A tracker's telescope is a drum that swings between two uprights, and this is the rear half of its housing. Origin: where the tilt axis crosses the middle; x along that axis, y outward from it, z up.

It fits over a bench with flat cheeks at x ±35, which have M3 threads at y 60, z -30 and 13. The front half meets it at y = 0. Shaft flanges, 48 mm across, stand on the cheeks out to x ±40. The cheek at +x also has a 4 mm pin at z -29.5. Fixed seal rings, 70.9 mm outside, reach in to x ±37.6 round the shafts.

The contents stay within radius 85. Outside, the uprights stand at x ±41, and nothing may pass radius 97.5.

The two halves shed up to 9 W between them. Splashing water, 0 to 40 °C. It must come off with the telescope in place. 500 a year.

Heat has to leave through this wall, so it is metal: A356, investment cast, which can form narrow fins without draft.

The half drum is 78 mm wide and 96 mm in radius, so it clears the uprights by 2 mm. Eleven grooves run round it, 2.4 mm wide on a 5 mm pitch and 3.5 deep at the middle. There they raise the surface about 2.4 times, (5 + 7) / 5, and still leave 3.5 mm of wall.

Inside, only two lands are machined, to lie on the bench's cheeks with 0.04 mm of play on each side. The rest of each side wall stands back, so the rough casting touches nothing. Four M3 screws enter from the sides. They are countersunk, because a cap head, 3 mm high, would not pass in 2 mm, and a button head, 1.65 mm high, would leave only 0.35 mm.

Half holes at y = 0 clear shaft flanges and pin, so the shell pulls straight off. A recess 72 mm across and 2 deep in each side laps over the seal ring and makes splashes turn a corner. Flange sealant that stays soft closes the seam with the front half, and the 0.2 mm gaps round flanges and pin.

The part in CadQuery (millimetres):

```python
"""Rear shell, drawn half a turn about z from the brief's axes: outward is -y, and the pin's side is -x."""

import cadquery as cq

SLIP = 0.04  # play between the lands and the bench, on each side
CLEAR = {2: 2.2, 2.5: 2.7, 3: 3.4, 4: 4.5, 5: 5.5, 6: 6.6}
STUB_FLANGE_D = 48
RECESS_D = 71
STOP_R = 29.5
STOP_D = 4
SCOPE_R = 96
SCOPE_HALF = 39
BENCH_HALF = 35
FIN_PITCH, FIN_GAP, FIN_ROOT = 5, 2.4, 92.5
SHELL_LAND, SHELL_RELIEF, SHELL_RECESS = (65, 40), 0.8, 2  # the lands that lie on the bench: long, half high
SHIELD = (74, 69, 62, 54, 44, 26)  # heights at which the front half's grooves end, from the middle one outward; here they run right round, and only the count is used
SHELL_SCREWS = [(y, z) for y in (-60, 60) for z in (-30, 13)]  # each can be tilted clear of the uprights, so the shells come off in place


def at_x(x, way=1):
    """A face that looks along x; its y is the piece's z."""
    return cq.Workplane(cq.Plane((x, 0, 0), (0, way, 0), (way, 0, 0)))


def scope_drum(radius, shoulder, edge, half):
    """Half a drum about x, toward -y, with a crowned rim and bevelled sides."""
    x, r = shoulder
    profile = (
        cq.Sketch()
        .arc((x, r), (0, radius), (-x, r))
        .segment((-half, edge))
        .segment((-half, 0))
        .segment((half, 0))
        .segment((half, edge))
        .close()
        .assemble()
        .vertices("not <Y")
        .fillet(3)
    )
    return cq.Workplane("XZ").placeSketch(profile).revolve(180, (0, 0, 0), (1, 0, 0))


land_t = SCOPE_HALF - BENCH_HALF + SHELL_RELIEF
land_x = SCOPE_HALF - land_t / 2
lands = (
    cq.Workplane("XZ")
    .pushPoints([(land_x, 0), (-land_x, 0)])
    .rect(land_t, 2 * SHELL_LAND[1])
    .extrude(SCOPE_R)
)
room = scope_drum(SCOPE_R - 7, (27, SCOPE_R - 8), 78, BENCH_HALF + SHELL_RELIEF).cut(lands)

x0, x1 = -FIN_GAP / 2, FIN_GAP / 2
groove_profile = (
    cq.Sketch()
    .polygon([(x0, FIN_ROOT), (x1, FIN_ROOT), (x1, SCOPE_R + 1), (x0, SCOPE_R + 1), (x0, FIN_ROOT)])
    .vertices("<Y")
    .fillet(0.8)
)
groove = cq.Workplane("XZ").placeSketch(groove_profile).revolve(180, (0, 0, 0), (1, 0, 0))

shell = scope_drum(SCOPE_R, (29, SCOPE_R - 2), 81, SCOPE_HALF).cut(room)
for k in range(1 - len(SHIELD), len(SHIELD)):
    shell = shell.cut(groove.translate((k * FIN_PITCH, 0, 0)))

bench = cq.Workplane("XZ").rect(2 * (BENCH_HALF + SLIP), 2 * SHELL_LAND[1]).extrude(SHELL_LAND[0])
shell = shell.cut(bench)

shell = (
    shell.copyWorkplane(at_x(SCOPE_HALF))
    .circle((STUB_FLANGE_D + 0.4) / 2)
    .cutBlind(-2 * SCOPE_HALF)
)
shell = (
    shell.copyWorkplane(at_x(-SCOPE_HALF, -1))
    .pushPoints([(0, -STOP_R)])
    .circle((STOP_D + 0.4) / 2)
    .cutBlind(-SCOPE_HALF)
)
for way in (1, -1):
    side = at_x(way * SCOPE_HALF, way)
    shell = (
        shell.copyWorkplane(side)
        .pushPoints([(way * y, z) for y, z in SHELL_SCREWS[:2]])
        .cskHole(CLEAR[3], 2 * 1.12 * 3, 90, depth=5)
    )
    # laps over the labyrinth ring
    shell = shell.copyWorkplane(side).circle((RECESS_D + 1) / 2).cutBlind(-SHELL_RECESS)

result = shell
```
